A pull strap runs along the right side of a back-support suit's belt, and the wearer's arm brushes it all day. Design the shield over it. Datum: the strap's centre line at its buckle; distances run rearward.

The strap is 30 mm wide. Its rear eye holds a D-ring 42 mm wide, and the eye reaches 11.2 mm above the belt's face. The ring's bar lies at 153 mm at rest and at 53 mm when pulled, so eye and ring must pass underneath. Between 72 and 102 mm the belt's lower edge lies about 27 mm below the centre line, bound with tape 7 mm wide and 0.5 mm thick. From about 106 to 132 mm another strap, the hip strap, is sewn over that edge, and its top lies 2 mm above the belt's face; keep clear of it. The belt's upper edge is about 50 mm above the line. The shield carries no strap load, only rubbing, rain and sweat. We need 1,000 a year.

The shield must let a ring slide through and give the arm nothing to catch on. I make it from one piece of 1 mm shell cloth, about 80 × 84 mm flat, cut by laser so that the notched outline needs no tool.

Its crest stands 11.5 mm above the belt, 0.3 mm over the passing eye. The upper side comes down at 38°, a gentle slope for the arm, to a 6 mm sewing flange. The lower side drops at 80°, because the belt's edge is close, and its 3.5 mm flange is sewn on the binding. That flange stops at 102 mm; behind it the wall ends about 4 mm above the belt, so the neighbouring strap passes under.

The main tunnel covers 72 to 126 mm. A tapering flap runs on for 30 mm, over the strap's sewn eye at rest.

The model, in build123d:

```python
"""Right tunnel, placed as it is worn: x to the wearer's left, y backward, z up.
The brief's datum lies at (-107, -93, 387), on the belt's face. From there the strap runs rearward and 11 degrees upward."""

import math
from dataclasses import dataclass, replace
from functools import cache
from build123d import *

CLOTH = 1
TAPE = 0.5
BUCKLE_AT = (107, -93, 387)
BELT_SIDE_ANGLE = 66
TUNNEL_FROM, TUNNEL_TO, TUNNEL_HEIGHT, TUNNEL_HALF = 72, 126, 11.5, 18.5
TUNNEL_FLAP, TUNNEL_NOTCH = 30, 24  # over the eye of the pull strap, and clear of the hip strap
STRAP_SLOPE = 11


@dataclass
class Fold:
    """A rolled bend in flat goods. A positive angle turns away from the show face."""
    place: Location     # where the flat before it lies
    start: Vector       # a point of the line where it begins
    way: Vector         # square to that line
    angle: float
    radius: float

    @property
    def length(self):
        return math.radians(abs(self.angle)) * self.radius

    @property
    def axis(self):
        return Axis(self.start - Vector(0, 0, math.copysign(self.radius, self.angle)), Vector(0, 0, 1).cross(self.way))

    def after(self, run):
        """Where the flat lies that leaves the bend after this run."""
        turn = Location((0, 0, 0), self.axis.direction, self.angle * run / self.length)
        return self.place * Pos(self.axis.position) * turn * Pos(-self.axis.position - self.way * run)


class Drape:
    """The form that flat goods take when worn. The pattern's x and y lie in the plane, and z is the height over the show face.
    Steps lead ahead (+x) and behind: a straight run, a bend (angle, radius), or a bend onto a plane (plane, radius)."""

    def __init__(self, plane, ahead=(), behind=()):
        self.place, self.sides, self.ends = plane.location, [], []
        for sense, steps in ((1, ahead), (-1, behind)):
            place, x, folds = self.place, 0, []
            for step in steps:
                if not isinstance(step, tuple):
                    x += sense * step
                    continue
                (angle, radius), way, start = step, Vector(sense, 0), Vector(x, 0)
                if isinstance(angle, Plane):
                    goal = Plane(place.inverse() * angle.location)
                    sign, lean = math.copysign(1, -goal.origin.Z), Vector(goal.z_dir.X, goal.z_dir.Y)
                    angle, way = sign * goal.z_dir.get_angle(Vector(0, 0, 1)), lean.normalized() * sign
                    start = way * (goal.origin.dot(goal.z_dir) / lean.dot(way) - radius * math.tan(math.radians(abs(angle) / 2)))
                folds.append(fold := Fold(place, start, way, angle, radius))
                place, x = fold.after(fold.length), (start.dot(way) + fold.length) / way.X
            self.sides.append(folds)
            self.ends.append(x)

    def at(self, x, y, z=0):
        """The place of a point of the pattern."""
        place = self.place
        for folds in self.sides:
            for fold in folds:
                run = (Vector(x, y) - fold.start).dot(fold.way)
                if run <= 0:
                    break
                place = fold.after(min(run, fold.length))
        return place * Pos(x, y, z)

    def laid(self, pattern, low, high):
        """The pattern as a solid between two heights."""
        faces, middle = [], list(pattern.faces())
        for folds in self.sides:
            middle, rest = parted(middle, folds[0].start, folds[0].way) if folds else (middle, [])
            for fold, following in zip(folds, [*folds[1:], None]):
                count = math.ceil(abs(fold.angle) / 100)
                for k in range(count):
                    bent, rest = parted(rest, fold.start + fold.way * fold.length * (k + 1) / count, fold.way)
                    faces += [rolled(face, fold, fold.length * (k + 0.5) / count, low) for face in bent]
                flat, rest = parted(rest, following.start, following.way) if following else (rest, [])
                faces += [fold.after(fold.length) * Pos(0, 0, low) * face for face in flat]
        faces += [self.place * Pos(0, 0, low) * face for face in middle]
        return Solid.thicken(Shell(faces), high - low)


def parted(faces, start, way):
    """What lies before a line of the pattern, and what lies beyond it."""
    bits = [bit for face in faces for bit in face.split(Plane(start, z_dir=way), Keep.ALL)]
    return [[bit for bit in bits if ((bit.center() - start).dot(way) > 0) == beyond] for beyond in (False, True)]


def rolled(face, fold, run, height):
    """A part of the pattern that lies within a bend, about this run, on the bend's cylinder."""
    sign, across = math.copysign(1, fold.angle), fold.axis.direction
    radius, middle = fold.radius + sign * height, fold.start + fold.way * run

    def seen(p):
        return Vector(radius * math.sin((p - middle).dot(fold.way) / fold.radius), (p - middle).dot(across))

    def curve(edge):
        points = [seen(edge @ (k / 12)) for k in range(13)]
        straight = min(max(abs((p - points[0]).X) for p in points), max(abs((p - points[0]).Y) for p in points)) < 1e-6
        return Edge.make_line(points[0], points[-1]) if straight else Edge.make_spline(points, parameters=list(range(13)))

    outline = Face(Wire([curve(edge) for edge in face.edges()]))
    box = outline.bounding_box()
    centre, side = Vector(0, box.min.Y - 5, height - sign * radius), Vector(radius * math.sin(1), 0, sign * radius * math.cos(1))
    arc = Edge.make_three_point_arc(centre + Vector(-side.X, 0, side.Z), centre + Vector(0, 0, sign * radius), centre + side)
    prism = Solid.extrude(Pos(0, 0, height - radius - 1) * outline, (0, 0, 2 * radius + 2))
    patch = (Face.extrude(arc, (0, box.size.Y + 10, 0)) & prism).face()
    return fold.after(run) * Plane(middle, fold.way, (0, 0, 1)).location * (patch if patch.normal_at().Z > 0 else -patch)


def facing(point, azimuth, elevation=0):
    """The plane through a point that looks so far to the left of straight ahead, and so far up; its x is level."""
    a, e = math.radians(azimuth), math.radians(elevation)
    return Plane(point, (math.cos(a), math.sin(a), 0), (math.sin(a) * math.cos(e), -math.cos(a) * math.cos(e), math.sin(e)))


def along(plane, point, turn):
    """The same plane with its origin over a point, and its x turned."""
    spot = plane.to_local_coords(Vector(point))
    return Plane(plane.location * Pos(spot.X, spot.Y) * Rot(Z=turn))


def ramp(drop, angle, first, second):
    """Steps that carry a strap over to a parallel level."""
    a = math.radians(abs(angle))
    return [(angle, first), (drop - (first + second) * (1 - math.cos(a))) / math.sin(a), (-angle, second)]


@dataclass
class Blank:
    """What the cutting room needs to know of a piece."""
    drape: Drape
    pattern: Sketch
    low: float
    high: float
    mirrored: bool = False


def cut_goods(drape, pattern, low, high):
    with BuildPart() as piece:
        add(drape.laid(pattern, low, high))
    piece.part.blank = Blank(drape, pattern, low, high)
    return piece.part


BELT_SIDE = facing(BUCKLE_AT, BELT_SIDE_ANGLE)
BUCKLE = along(BELT_SIDE, BUCKLE_AT, 180 + STRAP_SLOPE)


@cache
def make_left_tunnel():
    """Shields the pull strap from the arm. It is sewn to the lower binding and to the face."""
    crest = Plane(BUCKLE.location * Pos(-(TUNNEL_FROM + TUNNEL_TO) / 2, 0, TUNNEL_HEIGHT) * Rot(Z=-90))
    drape = Drape(crest, [TUNNEL_HALF - 3, *ramp(TUNNEL_HEIGHT, 38, 10, 4), 6], [TUNNEL_HALF, *ramp(TUNNEL_HEIGHT - TAPE, 80, 2.5, 2), 3.5])
    half, skirt = (TUNNEL_TO - TUNNEL_FROM) / 2, -TUNNEL_HALF - TUNNEL_HEIGHT * 0.8
    with BuildSketch() as pattern:
        top, bottom = drape.ends
        Polygon((bottom, half), (bottom, TUNNEL_NOTCH - half), (skirt, TUNNEL_NOTCH - half), (skirt, -half), (-TUNNEL_HALF, -half - 16),
                (-TUNNEL_HALF, -half - TUNNEL_FLAP), (TUNNEL_HALF, -half - TUNNEL_FLAP), (top, -half), (top, half), align=None)
    return cut_goods(drape, pattern.sketch, 0, CLOTH)


left = make_left_tunnel()

with BuildPart() as piece:
    add(mirror(left, Plane.YZ, mode=Mode.PRIVATE))
if hasattr(left, "blank"):
    piece.part.blank = replace(left.blank, mirrored=True)

result = piece.part
```
